Design the left half of the gearbox that raises a toy robot. Its mate meets it at x = 0. y runs rearward from the rear axle, z up from the floor.

Inside are:
- a motor 20 mm wide, 15.1 mm high and 25 mm long, its front at y = -13.1, axis at z = 35.8, with a 6.15 mm nose, a 10 mm boss behind, and tags and a capacitor that stand 2 mm above its top from y = 6.2 to 11.3, within 3.8 mm of the middle
- two 2 mm pins, ending at x = 10, at (y, z) = (-19.6, 43.8) and (-30.4, 38.6), with gears of 6.0 and 9.9 mm radius whose hubs end at x = 7.7
- the crank shaft at (-43, 38.6), with a gear of 9.9 mm radius and a 6 mm acetal journal that puts 56 N on this side.

The crank turns outside, from x = 11.7. The gearbox stands on a cover at z = 26.5, with a screw boss at x = 17.3, y = 7.5, z = 29.7. A lever must be stopped at (-24.5, 42.7), outside the shell. When the robot folds into a car, the underside of its roof bracket, at z = 52, must rest on the gearbox between y = -49 and -44. Make 200,000 a year.

This piece holds three shafts and a motor in line, so everything that places them is moulded into one ABS shell, drawn sideways from the joint.

The wall is 1.3 mm thick and the outside lies at x = 11.5, just inside the crank. That leaves 0.2 mm beside the motor can. A cross wall takes the motor's nose.

Bosses of 4.8 mm rise to x = 7.9, which gives the gear hubs 0.2 mm of play. Their blind seats hold the pins, so these need no fastening.

The crank's journal needs more length than the wall offers. A boss extends its 6.15 mm bore to 3.6 mm, of which 3.3 mm bears behind the chamfer, and 56 N then presses with 56 / (6 x 3.3) = 2.8 MPa.

Outside, a block of 5 x 3.6 mm stops the lever, and a rest on top carries the roof bracket. Two ears take the screws of the joint. A slotted foot, 1.6 mm thick with two gussets, reaches out to the boss on the cover.

The model, in CadQuery:

```python
"""Lift shell left."""

import math
import cadquery as cq

WALL = 1.5
DRAFT = 0.8
THIN_ROUND = 0.65
PIN_SEAT = 2.04
CLEAR = 2.4
BOSS = 4.6
TAIL = (-14.5, 53.0)  # roof on base
ROOF_SWING = 90.0
LEVER_R, LEVER_ANGLE, EYE_R = 14.0, -31.0, 3.3
CRANK_AT = (-43.0, 38.6)
DOWEL = 20.0


def spot(p):
    return complex(*p)


def pair(c):
    return (c.real, c.imag)


def way(degrees):
    return complex(math.cos(math.radians(degrees)), math.sin(math.radians(degrees)))


LEVER_WAY = way(LEVER_ANGLE)
LEVER_UP = spot(TAIL) + LEVER_R * way(LEVER_ANGLE - ROOF_SWING)


def inset(corners, by):
    """The outline moved inward. A corner is (u, v) or (u, v, radius)."""
    ring = [complex(*c[:2]) for c in corners]
    hand = math.copysign(1, sum((a.conjugate() * b).imag for a, b in zip(ring, ring[1:] + ring[:1])))
    moved = []
    for k, c in enumerate(corners):
        into, out = ring[k] - ring[k - 1], ring[(k + 1) % len(ring)] - ring[k]
        into, out = into / abs(into), out / abs(out)
        bend = into.conjugate() * out
        place = pair(ring[k] + 1j * hand * by * (into + out) / (1 + bend.real))
        moved.append((*place, max(c[2] - by * math.copysign(1, hand * bend.imag), 0.1)) if len(c) > 2 else place)
    return moved


def outline(corners, x):
    """The closed ring of lines and rounded corners, on the plane across the x axis."""
    ring, turns = [complex(*c[:2]) for c in corners], []
    for k, c in enumerate(corners):
        if len(c) == 2:
            turns.append([ring[k]])
            continue
        back, on = ((p - ring[k]) / abs(p - ring[k]) for p in (ring[k - 1], ring[(k + 1) % len(ring)]))
        opening = on / back
        half = abs(math.atan2(opening.imag, opening.real)) / 2
        reach, crown = c[2] / math.tan(half), c[2] / math.sin(half) - c[2]
        turns.append([ring[k] + back * reach, ring[k] + (back + on) / abs(back + on) * crown, ring[k] + on * reach])
    turns = [[cq.Vector(x, *pair(p)) for p in turn] for turn in turns]
    edges = []
    for turn, following in zip(turns, turns[1:] + turns[:1]):
        if len(turn) > 1:
            edges.append(cq.Edge.makeThreePointArc(*turn))
        edges.append(cq.Edge.makeLine(turn[-1], following[0]))
    return edges


def between(first, second):
    """The solid ruled between two outlines of the same corners."""
    faces = [cq.Face.makeFromWires(cq.Wire.assembleEdges(edges)) for edges in (first, second)]
    for a, b in zip(first, second):
        if a.geomType() == "LINE":
            ring = [a.startPoint(), a.endPoint(), b.endPoint(), b.startPoint()]
            faces.append(cq.Face.makeFromWires(cq.Wire.makePolygon(ring, close=True)))
        else:
            faces.append(cq.Face.makeRuledSurface(a, b))
    return cq.Solid.makeSolid(cq.Shell.makeShell(faces)).fix()


def pad(corners, start, end, draft=DRAFT):
    """The outline extruded along x from start to end, where it is smaller by its draft."""
    bevel = abs(end - start) * math.tan(math.radians(draft))
    return between(outline(corners, start), outline(inset(corners, bevel), end))


def rect(u0, u1, v0, v1):
    return [(u0, v0), (u1, v0), (u1, v1), (u0, v1)]


def post(at, d, start, end, draft=DRAFT):
    """A round boss along x, d across at start."""
    long = abs(end - start)
    tip = d / 2 - long * math.tan(math.radians(draft))
    return cq.Solid.makeCone(d / 2, tip, long, cq.Vector(start, *at), cq.Vector(end - start, 0, 0))


def slot(a, b, d):
    """The outline of a slot or link with round ends."""
    along = (spot(b) - spot(a)) / math.dist(a, b) * d / 2
    return [(*pair(spot(p) + along * k), d / 2 - 0.02) for p, k in ((a, -1 - 1j), (b, 1 - 1j), (b, 1 + 1j), (a, -1 + 1j))]


BRACKET_Z = (52.0, 53.4)
LEVER_X = (11.9, 15.8)
FINE = 0.5
COARSE = 0.7
WORM_D = 5.0
WORM_WHEEL_TEETH = (22, 10)
LIFT_IDLER_TEETH = (38, 9)
CLUTCH_TEETH = 27
MOTOR_L = 25.0
MOTOR_NOSE = 6.15
MOTOR_TAIL = 10.0
TAG_X = 3.6
TAG_BACK = 23.5
LIFT_MOTOR = (-13.1, 35.8)  # its front face and axis
LIFT_IDLER_AT = (CRANK_AT[0] + COARSE * (LIFT_IDLER_TEETH[1] + CLUTCH_TEETH) / 2, CRANK_AT[1])
WORM_WHEEL_Z = LIFT_MOTOR[1] + (WORM_D + FINE * WORM_WHEEL_TEETH[0]) / 2
WORM_WHEEL_AT = (LIFT_IDLER_AT[0] + math.sqrt((FINE * (WORM_WHEEL_TEETH[1] + LIFT_IDLER_TEETH[0]) / 2) ** 2 - (WORM_WHEEL_Z - CRANK_AT[1]) ** 2), WORM_WHEEL_Z)
LIFT_HUB, SHELL_X, SHELL_WALL = 7.7, 11.5, 1.3
JOURNAL, JOURNAL_RUN = 6.0, 6.15  # the acetal hubs of crank and cam are the crank shaft's bearings
COVER_Z = (26.5, 29.7)  # top of the drive cover over the motors and over the gears
SHELL_SIDE = [(-55, COVER_Z[0] + 0.1, 11), (13.4, COVER_Z[0] + 0.1, 1.8), (13.4, 44.8, 1.8), (-10.6, 44.8, 1), (-13, 51.6, 4), (-55, 51.2, 11)]
SHELL_SCREWS, EAR_ROOTS = [(2.0, 47.1), (-53.6, 28.2)], [(2.0, 44.0), (-50.6, 31.1)]
SHELL_FOOT, FOOT = (17.3, 7.5), 1.6
REST_Y, STOP = (-49.0, -44.0), (5.0, 3.6)  # the roof's bracket lies on the rest in the car, and its lever meets the stop in the robot
STOP_PLAN = [pair(LEVER_UP - complex(*corner) * LEVER_WAY) for corner in rect(EYE_R, EYE_R + STOP[0], -STOP[1] / 2, STOP[1] / 2)]

inside, (face, axis_z) = SHELL_X - SHELL_WALL, LIFT_MOTOR
foot_x, foot_y = SHELL_FOOT

shell = cq.Workplane(obj=pad(SHELL_SIDE, 0, SHELL_X, 0.6))
for at, root in zip(SHELL_SCREWS, EAR_ROOTS):
    shell = shell.union(pad(slot(at, root, BOSS + 0.4), 0, WALL))
shell = shell.union(pad(rect(*REST_Y, 48.5, BRACKET_Z[0]), 0, 3, 0.6))
cavity = inset([corner[:2] if corner[0] > face + MOTOR_L else corner for corner in SHELL_SIDE], SHELL_WALL)
shell = shell.cut(pad(cavity, 0, inside, 0.6))

# the wall that holds the motor's nose, the bosses of the gear pins, a long bearing for the crank and the stop
shell = shell.union(pad(rect(face - 1.6, face - 0.1, COVER_Z[0] + 0.8, axis_z + 4), inside + 0.1, 0, 0.6))
for at, d in ((LIFT_IDLER_AT, 4.8), (WORM_WHEEL_AT, 4.8), (CRANK_AT, JOURNAL + 2.6)):
    shell = shell.union(post(at, d, inside + 0.1, LIFT_HUB + 0.2))
shell = shell.union(pad(STOP_PLAN, SHELL_X - 0.1, LEVER_X[1] - 0.8, 0.55))

# the sharp inside edges: around the floor, at the foot of the motor's wall and in the end corners
floor_edges = cq.selectors.BoxSelector((inside - 0.1, -56, 27), (inside + 0.1, 13, 52), boundingbox=True)
lower_corners = cq.selectors.BoxSelector((4, face - 2, 27.5), (6, 13, 28.5))
upper_corner = cq.selectors.BoxSelector((4, 11, 43), (6, 13, 44))
shell = shell.edges(floor_edges + lower_corners + upper_corner).fillet(THIN_ROUND)

# the seats of the motor's nose and tail
shell = shell.cut(cq.Workplane("XZ", origin=(0, face, axis_z)).circle((MOTOR_NOSE + 0.1) / 2).extrude(2))
shell = shell.cut(cq.Workplane("XZ", origin=(0, face + MOTOR_L + 3, axis_z)).circle((MOTOR_TAIL + 0.1) / 2).extrude(3))

# the window over the motor's tags and capacitor, which is open to the joint
shell = shell.cut(pad(rect(face + TAG_BACK - 5, face + MOTOR_L + 0.1, axis_z + 5, axis_z + 10), 0, TAG_X + 1.4))

# the holes for the gear pins, with their lead-ins
mouth = LIFT_HUB + 0.2
pins = (
    cq.Workplane("YZ", origin=(mouth, 0, 0))
    .pushPoints([LIFT_IDLER_AT, WORM_WHEEL_AT])
    .circle(PIN_SEAT / 2)
    .extrude(DOWEL / 2 + 0.2 - mouth)
)
shell = shell.cut(pins)
for at in (LIFT_IDLER_AT, WORM_WHEEL_AT):
    shell = shell.cut(post(at, PIN_SEAT + 0.8, mouth - 0.1, mouth + 0.45, 45))

# the crank's bearing
shell = shell.cut(cq.Workplane("YZ").center(*CRANK_AT).circle(JOURNAL_RUN / 2).extrude(SHELL_X))
shell = shell.cut(post(CRANK_AT, JOURNAL_RUN + 0.6, SHELL_X, SHELL_X - 0.35, 45))

# screw holes, and the slotted foot with its two gussets
shell = shell.cut(cq.Workplane("YZ").pushPoints(SHELL_SCREWS).circle(CLEAR / 2).extrude(2))
root, toe, top = SHELL_X - 0.2, foot_x + 2.1, COVER_Z[1] + FOOT
shell = shell.union(pad(rect(foot_y - 4.4, foot_y + 4.4, COVER_Z[1] - 0.04, top), root, toe, 0.55))
for y in (foot_y - 3.5, foot_y + 3.5):
    gusset = between(
        outline(rect(y - 0.65, y + 0.65, top - 0.5, top + 4.4), root),
        outline(rect(y - 0.55, y + 0.55, top - 0.4, top + 0.4), toe - 0.3),
    )
    shell = shell.union(gusset)
foot_slot = (
    cq.Workplane("XY", origin=(foot_x + 3, foot_y, 28))
    .placeSketch(cq.Sketch().rect(6 + CLEAR, CLEAR).vertices().fillet(CLEAR / 2 - 0.02))
    .extrude(5)
)
shell = shell.cut(foot_slot)

result = shell
```
